Datum: the beam's end face (x = 0), its mid-plane (y = 0) and its underside (z = 0).
- Closes the end of a belt-driven linear module and carries the belt's pulley.
- Beam: M4 threads at y ±16.5, z 5.5. Two 8 mm rods, tapped M4, stand 3 mm out at y ±16.5, z 45.
- Pulley with belt: 34.1 mm across, 21.8 mm wide, axis at x 29, z 27.
- Shaft bearings: 26 mm outside, 8 mm wide, at y 11 to 19 on both sides. They need axial retention. One housing in ten has a 5 mm wide bearing on one side instead, at y 14 to 19, held by a motor face whose spigot is 2.3 mm long.
- Either side may take a motor face or plate: spigot 25.95 mm, 1.1 mm long, four M4 screws on a 24 mm square round the axis.
- A coupling turns beyond y = 26.
- Loads: 200 N across the shaft; 23 N m front-to-back bending where the module stands on this end.
- 800 needed a year, for a dry workshop.

The bearings must line up, so one 26.01 mm bore, cut from one side, carries both. A 22.5 mm lip stops the first bearing and a circlip groove retains the second. The bore's mouth and a 26 mm register on the far side, each 1.2 mm deep, centre the spigots. The M4 threads run right through and serve both sides.

I mill it from 6061-T6. The seats need cutting in any case, and 800 a year would not repay a casting die.

The pulley's room is 22 mm wide, which leaves 10.5 mm walls for the bearings. It narrows in steps toward the round nose, where its full height would leave no wall. The housing's own screws run 48 mm through the body, with notches for their heads. Two 8.1 mm holes, 3.5 mm deep, sit on the rods. At 3 mm they would be no deeper than the rods stand out, and a rod cut slightly long would hold the housing off the beam's end. The further 0.5 mm keeps the rods' ends clear. At 23 N m the screws, 39.5 mm apart in height, pull about 290 N each.

The nose has seven grooves, 1.6 mm wide and up to 7.9 mm deep at its upper corner, and the sides have shallow pockets.

The model, in CadQuery:

```python
"""Pulley housing."""

import math
import cadquery as cq

clear_of = {3: 3.4, 4: 4.5, 5: 5.5, 6: 6.6}
module_width = 43
rod_y = 16.5
rod_z = 45
port_z = 5.5
rod_pilot, rod_pilot_d = 3, 8.1  # the rods' ends locate the housings
rod_end_play = 0.5  # a rod cut slightly long stays clear of its hole's floor
corner_screws = [(side * rod_y, z) for z in (port_z, rod_z) for side in (-1, 1)]
bearing_d = 26
bearing_width = 8
bearing_bore = 26.01
clip_groove_d = 27.2
clip_groove_width = 1.3
housing_height, housing_shoulder, axis_x, axis_z, nose_radius, nose_blend = 53, 48, 29, 27, 28, 6
rib_corner, groove_count, groove_pitch, groove_width = 8, 7, 3.6, 1.6
groove_depth, groove_floor, groove_start, groove_end_angle = 1.5, 27, 20.5, -12
groove_runout = 14  # grooves run out with the slitting saw's radius
notch_y, notch_reach, notch_radius = 11.2, 4.8, 5
room_width, room_radius = 22, 6
room_steps = [(42, 39), (34, 44), (23, 47.5)]  # height and depth round the pulley
lip_d, register_depth, mount_square = 22.5, 1.2, 24
relief_width, relief_depth, relief_inset, relief_radius, relief_angle = 6, 1.5, 7, 21.5, 18
relief_length, relief_height = 32, 22
half_width = module_width / 2
shoulder = room_width / 2
bearing_end = shoulder + bearing_width
rib_band = groove_pitch * (groove_count - 1) / 2
mount_holes = [(a * mount_square / 2, b * mount_square / 2) for a in (-1, 1) for b in (-1, 1)]


def polar(radius, angle):
    """A point round the shaft, seen along it."""
    angle = math.radians(angle)
    return axis_x + radius * math.cos(angle), axis_z + radius * math.sin(angle)


def housing_outline(ribs):
    """The housing seen along its shaft: across the ribs, or beside them."""
    reach = nose_radius + nose_blend
    angle = math.degrees(math.acos((housing_shoulder + nose_blend - axis_x) / reach))
    outline = (
        cq.Workplane("XZ")
        .lineTo(housing_shoulder, 0)
        .lineTo(housing_shoulder, polar(reach, -angle)[1])
        .radiusArc(polar(nose_radius, -angle), nose_blend)
    )
    if ribs:
        nose = axis_x + nose_radius
        outline = (
            outline.radiusArc((nose, axis_z), -nose_radius)
            .lineTo(nose, housing_height - rib_corner)
            .radiusArc((nose - rib_corner, housing_height), -rib_corner)
        )
    else:
        outline = (
            outline.radiusArc(polar(nose_radius, angle), -nose_radius)
            .radiusArc((housing_shoulder, polar(reach, angle)[1]), nose_blend)
            .lineTo(housing_shoulder, housing_height)
        )
    return outline.lineTo(0, housing_height).close()


def groove_ends():
    """Centres of the arcs with which a groove begins and ends."""
    return (groove_start, housing_height - groove_depth + groove_runout), polar(groove_floor + groove_runout, groove_end_angle)


def groove_outline():
    start, end = groove_ends()
    floor = housing_height - groove_depth
    flat_end = axis_x + math.sqrt(groove_floor**2 - (floor - axis_z) ** 2)
    leave = math.radians(groove_end_angle - 90)
    return (
        cq.Workplane("XZ")
        .moveTo(start[0] - groove_runout, start[1])
        .radiusArc((groove_start, floor), -groove_runout)
        .lineTo(flat_end, floor)
        .radiusArc(polar(groove_floor, groove_end_angle), groove_floor)
        .radiusArc((end[0] + groove_runout * math.cos(leave), end[1] + groove_runout * math.sin(leave)), -groove_runout)
        .lineTo(end[0], start[1])
        .close()
    )


def relief_outlines():
    """Shallow pockets round the bearing in each side."""
    inner, outer = relief_radius - relief_width / 2, relief_radius + relief_width / 2
    return (
        cq.Workplane("XZ")
        .pushPoints([(housing_shoulder / 2, z) for z in (relief_inset, 2 * axis_z - relief_inset)])
        .slot2D(relief_length + relief_width, relief_width)
        .pushPoints([(relief_inset, axis_z)])
        .slot2D(relief_height + relief_width, relief_width, 90)
        .moveTo(*polar(outer, -relief_angle))
        .threePointArc(polar(outer, 0), polar(outer, relief_angle))
        .tangentArcPoint(polar(inner, relief_angle), relative=False)
        .threePointArc(polar(inner, 0), polar(inner, -relief_angle))
        .tangentArcPoint(polar(outer, -relief_angle), relative=False)
        .close()
    )


def across(y):
    return cq.Workplane("XZ", origin=(axis_x, y, axis_z))


housing = housing_outline(False).extrude(half_width, both=True)
housing = housing.union(housing_outline(True).extrude(rib_band, both=True))

groove = groove_outline().extrude(groove_width / 2, both=True)
for k in range(groove_count):
    housing = housing.cut(groove.translate((0, k * groove_pitch - rib_band, 0)))

# Room for the heads of the four corner screws
notches = (
    cq.Workplane("YZ", origin=(housing_shoulder, 0, 0))
    .pushPoints([(math.copysign(notch_y + 2 * notch_radius, y), z + math.copysign(2 * notch_radius - notch_reach, z - axis_z)) for y, z in corner_screws])
    .rect(4 * notch_radius, 4 * notch_radius)
    .extrude(nose_radius)
    .edges("|X")
    .fillet(notch_radius)
)
housing = housing.cut(notches)

reliefs = relief_outlines().extrude(relief_depth, both=True)
for side in (-1, 1):
    housing = housing.cut(reliefs.translate((0, side * half_width, 0)))

for height, depth in room_steps:
    room = (
        cq.Workplane("YZ", origin=(0, 0, axis_z))
        .rect(room_width, height)
        .extrude(depth)
        .edges("|X")
        .fillet(room_radius)
    )
    housing = housing.cut(room)

# One bore carries both bearings, between a lip and a circlip
housing = (
    housing.cut(across(half_width).circle(bearing_bore / 2).extrude(half_width + bearing_end))
    .cut(across(half_width).circle(lip_d / 2).extrude(module_width))
    .cut(across(bearing_end + clip_groove_width).circle(clip_groove_d / 2).extrude(clip_groove_width))
    .cut(across(register_depth - half_width).circle(bearing_d / 2).extrude(register_depth))
    .cut(across(half_width).pushPoints(mount_holes).circle(4 / 2).extrude(module_width))
    .cut(cq.Workplane("YZ").pushPoints(corner_screws).circle(clear_of[4] / 2).extrude(housing_shoulder))
    .cut(cq.Workplane("YZ").pushPoints(corner_screws[2:]).circle(rod_pilot_d / 2).extrude(rod_pilot + rod_end_play))
)

result = housing
```
